- Closes the lower end of a welding table's leg and holds the threaded stem that sets the table's height.
- Datum: the leg's axis and the tube's lower end.
- Tube: 52 mm square inside, with 4 mm corner radii. The joint must be made from the open end.
- Stem: M16 x 2 on the axis. At the highest setting its full thread reaches 23.5 mm above the tube's end.
- A locknut, 24 mm across flats, is jammed against the lower face with 100 Nm; that face is 3 mm inside the tube.
- Loads from the stem: 6.3 kN upward, and 162 Nm of bending when a wheel is knocked.
- Fluid running down inside the walls must get out, away from the thread.
- 1200 a year.

The stem's reach limits the thickness. 20 mm gives 1.25 diameters of M16 thread, and the stem still fills it at the highest setting.

The cap is laser-cut from S355, which welds well, as a 51 mm square. It lies against two walls of the tube, so its outline is 0.5 mm off the axis each way. The thread is drilled and tapped on the leg's axis after welding, so neither this play nor weld distortion tilts the stem.

The corners are cut off by 10 mm, and fluid drains there, down the walls and clear of the thread. That leaves four straight sides of 31 mm, each with a 3 mm fillet in the recess. The 162 Nm puts about 3.1 kN on a side, or 48 MPa in the weld.

The part in OpenSCAD (millimetres):

```openscad
// Leg cap. z = 0 is its lower face, 3 mm above the tube's lower end; the leg's axis is x = y = 0, and +z points up into the leg.

$fn = 96;

LEG = 60;
LEG_WALL = 4;
LEG_INSIDE = LEG - 2 * LEG_WALL;
// it lies against two walls, and is tapped after welding
CAP_T = 20;
CAP_CORNER = 10;
CAP_PLAY = 1;
M16 = 16;
eps = 0.01;

// centred square with its four corners cut at 45 degrees
module chamfered_square(size, corner) {
    a = size / 2;
    b = a - corner;
    polygon([
        [a, -b], [a, b], [b, a], [-b, a],
        [-a, b], [-a, -b], [-b, -a], [b, -a]
    ]);
}

module cap() {
    difference() {
        translate([-CAP_PLAY / 2, -CAP_PLAY / 2, 0])
            linear_extrude(height = CAP_T)
                chamfered_square(LEG_INSIDE - CAP_PLAY, CAP_CORNER);
        translate([0, 0, -eps])
            cylinder(h = CAP_T + 2 * eps, r = M16 / 2);
    }
}

cap();
```
